Two of these bars, one 100 mm above the other, tie the sides of a toilet frame together across the front. The datum is the bar's middle.

Each end slides in a socket of 22.6 mm bore and is locked by a vertical 6 mm pin, 206.5 mm from the datum at the narrowest setting. The face of the upright behind the socket is then 235 mm from the datum. A bought plug with a 3 mm thick head closes each end. For the wider setting the socket moves out 25 mm. The bar with its plug must then still block the pin hole that it left, so that nobody pins into an empty hole.

A sideways push on the frame brings either 1,610 N along the bar at the pins or 81 Nm of bending. The frame is used in a damp bathroom. We build 80,000 a year.

Bending sets the tube. A 22 × 1.2 mm section has 387 mm³, so 81 Nm gives 209 MPa, under the 235 MPa yield of S235. It also slides in the 22.6 mm bore, with 0.46 mm of play after coating.

The length comes from the locking hole that must stay blocked. Past each pin the steel runs 24.5 mm and the plug adds 3 mm. That makes 27.5 mm, more than the 25 mm step, so a pin pushed into the old hole lands on the bar's plugged end. At the narrow setting the plug still clears the upright by 235 − 206.5 − 27.5 = 1 mm. The bar is therefore 462 mm long.

Each end has a 6.5 mm hole through both walls for the pin. Bearing is 1,610 / (2 × 6 × 1.2) = 112 MPa. The bar is sawn, drilled in a jig, phosphated and powder coated.

CAD program (OpenSCAD, mm):

```openscad
// Crossbar.

$fn = 96;

WIDTH = 495;
BAR_D = 22;
WALL = 1.2; // of all tubes
PIN_INSET = 41;
PIN_X = WIDTH / 2 - PIN_INSET;
PIN_HOLE_D = 6.5;
BAR_TAIL = 24.5; // beyond the pin: the holes line up 1 before the plug meets the upright
BAR_L = 2 * (PIN_X + BAR_TAIL);

module bar() {
    rotate([0, 90, 0])
        linear_extrude(height = BAR_L, center = true)
            difference() {
                circle(d = BAR_D);
                circle(d = BAR_D - 2 * WALL);
            }
}

module pin_holes() {
    for (x = [-PIN_X, PIN_X])
        translate([x, 0, 0])
            cylinder(d = PIN_HOLE_D, h = 2 * BAR_D, center = true);
}

difference() {
    bar();
    pin_holes();
}
```
